Outer half of the motor and gear case in a toy dog's right front paw. From the ankle centre: x to the tail, z up, y outward from the parting, mm.

- Motor: 20 can, 15 over flats facing y, 25 long; front face at (2.2, 12.6), 2 mm shaft pointing 20° forward of straight down; 6 mm nose; 10 mm boss on the rear, 2 long; 6 mm worm.
- Pins, 2 × 22, centred on the parting: worm wheel (7.3, 1.9), gear end at y 8.3; idler (−5.1, −0.6), 21.2 across, y 5 to 8.
- Axle (−2, −16.5), 2 × 24, with a 13.3 gear at y 5 to 8. The wheel, 26.2 across, reaches y 2 and rolls with the paw tilted up to 42°.
- Paw shell: opening 39.5 about (−0.5, −5.5), 10.7 deep; another 25.9 about the idler, 14.2 deep. Its sole is at z −11.5; above that it is hollow, to y 18 over the worm wheel. 3 mm pegs at (13.5, −2), shoulder y 10.5, and (7.3, 26.7), shoulder y 9.1.
- Inner half: screw at (14.9, −9.8).

Wheel torque 0.11 N m. 100,000 a year.

This half has to hold pins and axle in line, so their bores are moulded in one piece of ABS and draw along y.

The body is a drum 39 mm across and 10.5 mm deep with 1.5 mm walls, thinned to 1.1 mm beside the axle's gear, running into a box round the motor. A 1.3 mm rib carries the motor's nose. The can's flats lie against the bed, which stops it turning.

The pins reach y 11, past the drum's face. A 25 mm bulge over the idler rises to y 14 and covers its pin, and a boss at the bulge's edge covers the worm wheel's. Bosses end at y 8.5 for the worm wheel and 8.2 for the idler, which leaves each gear 0.2 mm. The axle runs in a 2.2 mm bore inside its own boss, closed outside at y 13.5.

The bulge's hollow is 22 mm across with 1° of draft, which leaves its rim 1.5 mm thick. An 18 mm cone would leave 4.6 mm, three times the wall; it would sink and pull the pin bores out of line. If the worm wheel's boss widened outward all the way, it would grow by 0.07 mm from the drum's face to y 13 and catch in the mould; outside the bulge it therefore narrows outward, from 4.7 to 4.6 mm. Its other side shows by 0.5 mm in the hollow and goes on widening outward, to 4.5 mm, since the core draws the other way. The outer taper is the wider of the two all along, so the inner one never breaks through it.

The wheel slot is 2.6 mm deep and sweeps round the drum's underside, so the tyre can stand out and meet the floor as the paw tilts. A 4.8 mm post takes the screw, and two 3.1 mm holes take the paw's pegs.

CAD program (CadQuery, mm):

```python
"""Right wheel case outer."""

import math
import cadquery as cq

THIN = 1.5
DRAFT = 0.8  # degrees, on posts, ribs and bores
SMALL = 2.2  # tapping screws
PILOT = 1.75  # at the mouth
POST = 4.8
LEAD_IN = 0.4  # chamfer at the mouth of a bore
SPIGOT = 1.0  # a post enters its well this far
AXLE = (-2, -16.5)
WHEEL_Y = 2
HOUSING, HOUSING_R, HOUSING_W = (-0.5, -5.5), 19.5, 10.5
CASE_SCREW = (14.9, -9.8)  # stands 9 further round, clear of the wheel
WHEEL_SLOT = (16.5, 212), (28, 212), (28, 262), (28, 312), (16.5, 312)  # radius and angle about the housing's middle
BULGE_D, BULGE_Y, AXLE_BOSS_Y = 25, 14, 13.5
FINE = 0.5
CLOSER = 0.1  # off each spur pair's centres and half of it off each worm's, since the load takes up the play of the bores
PINION = 10
WORM_WHEEL = 24
IDLER = 41
AXLE_GEAR = 24
WORM_D, WORM_END, WORM_MESH = 5, 12, 8.3  # pitch diameter; from the motor's face
MOTOR_D = 20
MOTOR_FLAT = 15
MOTOR_L = 25
PIN_D, PIN_L, AXLE_L = 2, 22, 24
FOREARM_LEAN, CASSETTE_WHEEL = 20, (7.3, 1.9)


def reach(start, length, degrees):
    angle = math.radians(degrees)
    return start[0] + length * math.cos(angle), start[1] + length * math.sin(angle)


def bearing(start, end):
    return math.degrees(math.atan2(end[1] - start[1], end[0] - start[0]))


WORM_CENTRES = (WORM_D + FINE * WORM_WHEEL - CLOSER) / 2
CASSETTE_MOTOR = reach(reach(CASSETTE_WHEEL, WORM_CENTRES, 180 - FOREARM_LEAN), WORM_MESH, 90 - FOREARM_LEAN), -90 - FOREARM_LEAN
NEAR, FAR, SPAN = FINE * (IDLER + AXLE_GEAR) / 2 - CLOSER, FINE * (IDLER + PINION) / 2 - CLOSER, math.dist(AXLE, CASSETTE_WHEEL)
CASSETTE_IDLER = reach(AXLE, NEAR, bearing(AXLE, CASSETTE_WHEEL) + math.degrees(math.acos((NEAR**2 + SPAN**2 - FAR**2) / (2 * NEAR * SPAN))))
CASE_PEGS = ((13.5, -2), HOUSING_W), (reach(CASSETTE_MOTOR[0], 15, 90 - FOREARM_LEAN), MOTOR_FLAT / 2 + 0.1 + THIN)


def across(point, start, end, diameter, draft=0):
    """A round boss or hole along y; with draft in degrees it grows from start to end."""
    origin = cq.Vector(point[0], start, point[1])
    way = cq.Vector(0, 1 if end > start else -1, 0)
    length, radius = abs(end - start), diameter / 2
    if draft:
        solid = cq.Solid.makeCone(radius, radius + length * math.tan(math.radians(draft)), length, origin, way)
    else:
        solid = cq.Solid.makeCylinder(radius, length, origin, way)
    return cq.Workplane(obj=solid)


def mouth(point, y, size=LEAD_IN):
    """The chamfer of a bore that begins at y."""
    return across(point, y - 0.02, y + size + 0.08, PIN_D + 0.2 + 2 * size, -45)


def block(start, width, depth, length, draft):
    """A square boss or pocket along y, centred on start; with draft it grows along its way."""
    grow = length * math.tan(math.radians(draft))
    return cq.Workplane("XY", origin=start).wedge(
        width, length, depth, -grow, -grow, width + grow, depth + grow, centered=(True, False, True)
    )


def at_motor(tool):
    """Moves a tool from the motor's own frame to its place in the case."""
    (x, z), degrees = CASSETTE_MOTOR
    return tool.rotate((0, 0, 0), (0, 1, 0), -degrees).translate((x, 0, z))


def motor_bed(wall):
    """The 130 can's seat, or with a wall the box round it."""
    length, top = MOTOR_L + 0.4 + 2 * wall, MOTOR_FLAT / 2 + 0.1 + wall
    can = cq.Workplane("YZ", origin=(-MOTOR_L - 3, 0, 0)).circle(MOTOR_D / 2 + 0.1 + wall).extrude(MOTOR_L + 6)
    return at_motor(can.intersect(block((-MOTOR_L / 2, -1, 0), length, 30, top + 1, -DRAFT)))


def drum(inset=0):
    """A housing half's outer shape, or with an inset its hollow."""
    body = across(HOUSING, -1 - inset, HOUSING_W - inset, 2 * (HOUSING_R - inset), -1)
    return body.faces(">Y").edges().fillet(2.5 - inset)


# Outer shape
case = drum().union(motor_bed(THIN)).union(across(AXLE, AXLE_BOSS_Y, 10, 6, 6))
bulge = across(CASSETTE_IDLER, HOUSING_W - THIN, BULGE_Y, BULGE_D, -1).faces(">Y").edges().fillet(1.8)
case = (
    case.union(bulge)
    .union(across(CASSETTE_WHEEL, HOUSING_W - 1, BULGE_Y - 1, 4.7, -DRAFT))  # narrows outward to draw, and covers the inner boss, which widens
)

# Hollow, open at the parting
case = (
    case.cut(across(CASSETTE_IDLER, 8, BULGE_Y - THIN, BULGE_D - 2 * THIN, -1))
    .cut(drum(THIN))
    .cut(motor_bed(0))
    .cut(across(AXLE, -1, 8.4, FINE * (AXLE_GEAR + 2) + 1.4, -DRAFT))
    .intersect(cq.Workplane("XY").box(200, 100, 200, centered=(True, False, True)))
)

# Inner bosses
screw_post = across(CASE_SCREW, -SPIGOT, 12 - SPIGOT, POST, DRAFT).intersect(drum(0.6))
case = (
    case.union(at_motor(block((0.85, 0, 2.5), 1.3, 16, HOUSING_W - 1, DRAFT)))  # carries the motor's nose
    .union(across(AXLE, 8.2, 10, 5))
    .union(screw_post)
    .union(across(CASSETTE_WHEEL, 8.5, BULGE_Y - 1.2, 4.4, DRAFT))
    .union(across(CASSETTE_IDLER, 8.2, BULGE_Y - 1, 4.4, DRAFT))
)

# Seats for the can's two bosses, and room for the worm
for x, d, length in (-MOTOR_L - 3, 10.2, 4), (-1, 6.15, 3), (1.7, 7, WORM_END - 1.2):
    case = case.cut(at_motor(cq.Workplane("YZ", origin=(x, 0, 0)).circle(d / 2).extrude(length)))

wheel_slot = (
    cq.Workplane("XZ")
    .polyline([reach(HOUSING, radius, angle) for radius, angle in WHEEL_SLOT])
    .close()
    .extrude(-(WHEEL_Y + 0.6), taper=1)
)
case = case.cut(wheel_slot)

# Holes for the paw's pegs, and the screw's pilot
for p, y in CASE_PEGS:
    case = case.cut(across(p, y - 1.6, y + 1, 3.1))
case = case.cut(across(CASE_SCREW, -SPIGOT, 7, PILOT, -DRAFT))
case = case.cut(across(CASE_SCREW, -SPIGOT, 0.35 - SPIGOT, SMALL + 0.2, -45))

# Bores for the pins and the axle
for p in (CASSETTE_WHEEL, CASSETTE_IDLER):
    case = case.cut(across(p, PIN_L / 2 + 0.1, 0, PIN_D, 0.6))
case = case.cut(across(AXLE, 8, AXLE_L / 2 + 0.3, PIN_D + 0.2))
for p, y, size in (CASSETTE_WHEEL, 8.5, LEAD_IN), (CASSETTE_IDLER, 8.2, LEAD_IN), (AXLE, 8.2, LEAD_IN * 2):
    case = case.cut(mouth(p, y, size))

result = case
```
